Front half of the housing round a robot's mast. It frames the screen and shelters the lidar below. Datum: mast axis, z above the ground, front toward -x.

- Monitor: case 184 x 324, front at x=-116, centred at z=915; picture 165 x 293.
- Cover glass frame, 186 x 332, fixed outside round the picture.
- Lidar: 103 across at x=-114, top at z=720. Its window ends at z=708 and looks up to 15 degrees. Rain should not run down it.
- Rear half: 113 in radius, meeting this one at x=-30.
- Joint strips inside both side edges, x=-44 to -30, z=728 to 1,082, carry the cover.
- Above: a round deck, 226 across, underside at z=1,093, with 5 mm of foam under it.
- Sun, rain, -10 to +40 °C. No screws may show.
- Quantity: 200 a year.

Vacuum forming suits a thin cover of this size at 200 a year, provided it leaves the tool. The cover therefore ends at the seam, x=-30, and its sides narrow toward the front by 15.5 over 119, about 7 degrees. White ASA of 3 mm stands the weather and bonds to the strips, so no screw shows.

The front is flat at x=-119, its inside just touching the monitor. A window of 166 x 294 is routed for the picture, and leaves a flat border for the glass frame.

At the foot a round brow reaches x=-192, 26 beyond the lidar, and its top falls at 12 degrees to shed rain. Its lower edge, at z=724, is 4 above the lidar. A ray rising 15 degrees from the window's top passes the brow's front edge at about z=715, so the view is free.

The upper edge ends at z=1,089.5, which squeezes the foam from 5 to 3.5.

CAD program (build123d, mm):

```python
"""Mast front cover."""

import functools
import math
from build123d import *

WALL = 3  # formed covers
MAST_R, MAST_TOP = 113, 1093
MAST_SEAM_X = -30  # the cover is parted down its sides to come off the forming tool
MAST_SEAL_GAP = 3.5
FACE_X, FACE_S, FACE_TOP = -119, 103, 1086
NOTCH_Z, BROW_X, BROW_R, BROW_SLOPE = 724, -88, 104, 12
SCREEN_Z = 915
SCREEN_WINDOW = (166, 294)
UP = (Align.CENTER, Align.CENTER, Align.MIN)


def sin(a):
    return math.sin(math.radians(a))


def cos(a):
    return math.cos(math.radians(a))


def tan(a):
    return math.tan(math.radians(a))


def facing(point, z, x=None):
    """A place whose z axis points this way."""
    return Location(Plane(point, x, z) if x else Plane(point, z_dir=z))


SCREEN = facing((FACE_X, 0, SCREEN_Z), (-1, 0, 0), (0, -1, 0))  # on the mast's face: z forward, y up


def shifted(corners, by, closed=True):
    """The corners of an outline whose edges are moved to their left."""
    points, out = [Vector(*c[:2]) for c in corners], []
    for k, p in enumerate(points):
        ways = [p - points[k - 1]] * (closed or k > 0) + [points[(k + 1) % len(points)] - p] * (closed or k < len(points) - 1)
        a, b = (Vector(-w.Y, w.X).normalized() for w in (ways[0], ways[-1]))
        out.append(p + (a + b) * (by / (1 + a.dot(b))))
    return [(p.X, p.Y) for p in out]


def outline(corners, inset=0):
    """A sketch through corners (u, v, and a radius if rounded), counter-clockwise, drawn in by inset."""
    points, turns = [Vector(p) for p in shifted(corners, inset)], []
    for k, p in enumerate(points):
        a, b = (points[k - 1] - p).normalized(), (points[(k + 1) % len(points)] - p).normalized()
        r = corners[k][2] - math.copysign(1, b.cross(a).Z) * inset if len(corners[k]) > 2 else 0
        half = a.get_angle(b) / 2
        turns.append((p + a * (r / tan(half)), p + (a + b).normalized() * (r / sin(half) - r), p + b * (r / tan(half))) if r > 0 else (p,))
    with BuildSketch() as sketch:
        with BuildLine():
            for last, turn in zip(turns[-1:] + turns, turns):
                if (last[-1] - turn[0]).length > 1e-4:
                    Line(last[-1], turn[0])
                if len(turn) > 1:
                    ThreePointArc(*turn)
        make_face()
    return sketch.sketch


def mast_plan(inset=0):
    """Flat in front, widest at the seam."""
    return outline([(0, 118.5), (FACE_X, FACE_S, 8), (FACE_X, -FACE_S, 8), (0, -118.5), (30, 0)], inset)


@functools.cache
def mast_front_body(inset=0):
    with BuildPart() as part:
        extrude(Plane.XY.offset(NOTCH_Z - 20) * mast_plan(inset), 400, dir=(0, 0, 1))
        split(bisect_by=Plane((FACE_X, 0, FACE_TOP - inset), z_dir=(-sin(2), 0, cos(2))), keep=Keep.BOTTOM)
        fillet(part.faces().sort_by(Axis.Z)[-1].edges().filter_by(lambda edge: edge.center().X < 0), 5 - inset)
        with Locations((0, 0, FACE_TOP - 20)):  # upstand under the ring deck
            Cylinder(MAST_R - 5 - inset, 45, align=UP)
        revolve(Pos(BROW_X, 0, 0) * Plane.YZ.location * brow_section(inset), Axis((BROW_X, 0, 0), (0, 0, 1)), 180)
    return part.part


def brow_section(inset):
    with BuildSketch() as sketch:
        add(outline([(-10, NOTCH_Z - 20), (BROW_R, NOTCH_Z - 20), (BROW_R, NOTCH_Z + 9, 6), (-10, NOTCH_Z + 9 + (BROW_R + 10) * tan(BROW_SLOPE))], inset))
        Rectangle(200, 800, align=Align.MIN, mode=Mode.INTERSECT)
    return sketch.sketch


with BuildPart() as cover:
    add(mast_front_body())
    add(mast_front_body(WALL), mode=Mode.SUBTRACT)
    with Locations((MAST_SEAM_X - 0.3, 0, NOTCH_Z)):
        Box(200, 300, MAST_TOP - MAST_SEAL_GAP - NOTCH_Z, align=(Align.MAX, Align.CENTER, Align.MIN), mode=Mode.INTERSECT)
    with BuildSketch(Plane(SCREEN)):
        RectangleRounded(*SCREEN_WINDOW, 4)
    extrude(amount=-WALL, mode=Mode.SUBTRACT)

result = cover.part
```
